The flight controller of a small quadcopter carries a motion sensor, which the propellers shake at about 500 Hz in hover. Four of these soft mounts isolate the board.

The board is 1 mm thick with 3 mm holes. Through each hole goes a screw with a 2 mm shoulder, 3.5 mm long, that seats on a standoff 3.2 mm across flats. The screw's head is 4 mm across. The board must touch neither head nor standoff, and must not rattle.

The temperature runs from -10 to 40 °C, with some heat from the board. We use 48,000 a year.

Silicone stays soft in the cold and does not mind a warm board, so I press this as one small ring, stripped off a plain pin.

A 3 mm neck, 1 mm long, fills the hole in the board, and flanges 4.2 mm across keep it there, 0.6 mm beyond the hole all round. The bore is 2 mm, to fit the screw's shoulder.

The height does the rest: 1.5 mm below the board, 1 mm in it and 1.3 mm above make 3.8 mm. The shoulder allows 3.5 mm, so every mount is squeezed by the same 0.3 mm however hard the screw is turned. That stops the rattle without clamping the rubber solid. The upper flange is bevelled, so it can be pushed through the hole.

"Silicone" alone would not make it isolate, so I order it at 10 Shore A. The shape does not show the hardness, so the model below states it. I take the board with its parts and plugs at 5 g, so 1.25 g a mount. About 6 mm² of rubber works in each flange, which gives 6 × (1/1.5 + 1/1.3) = 8.6 N/mm for each MPa of modulus. At 50 Shore A, about 2.5 MPa, the board would resonate near 660 Hz and the 500 Hz shake would more than double. At 10 Shore A, about 0.4 MPa, it resonates near 260 Hz and about 0.4 of the shake gets through. This is a rough sum for up and down only. Sideways the neck's 0.5 mm wall also counts, so the motion sensor's reading in hover must be checked with the first mounts before the year's lot is pressed.

The model, in FreeCAD:

```python
"""Grommet."""

import FreeCAD as App
import Part
from FreeCAD import Vector

SHANK_D = 2
GROMMET_D, GROMMET_NECK, GROMMET_LOW, GROMMET_HIGH = 4.2, 3, 1.5, 1.3
BOARD_T = 1


def make_grommet():
    """A ring of silicone, 10 Shore A."""
    flange, neck, bore = GROMMET_D / 2, GROMMET_NECK / 2, SHANK_D / 2
    points = [
        (bore, -GROMMET_LOW),
        (flange, -GROMMET_LOW),
        (flange, 0),
        (neck, 0),
        (neck, BOARD_T),
        (flange, BOARD_T),
        (flange, BOARD_T + 0.6),
        (flange - 0.4, BOARD_T + GROMMET_HIGH),
        (bore, BOARD_T + GROMMET_HIGH),
    ]
    profile = Part.makePolygon([Vector(x, 0, z) for x, z in points + points[:1]])
    return Part.Face(profile).revolve(Vector(0, 0, 0), Vector(0, 0, 1), 360)


result = make_grommet()
Part.show(result)
```
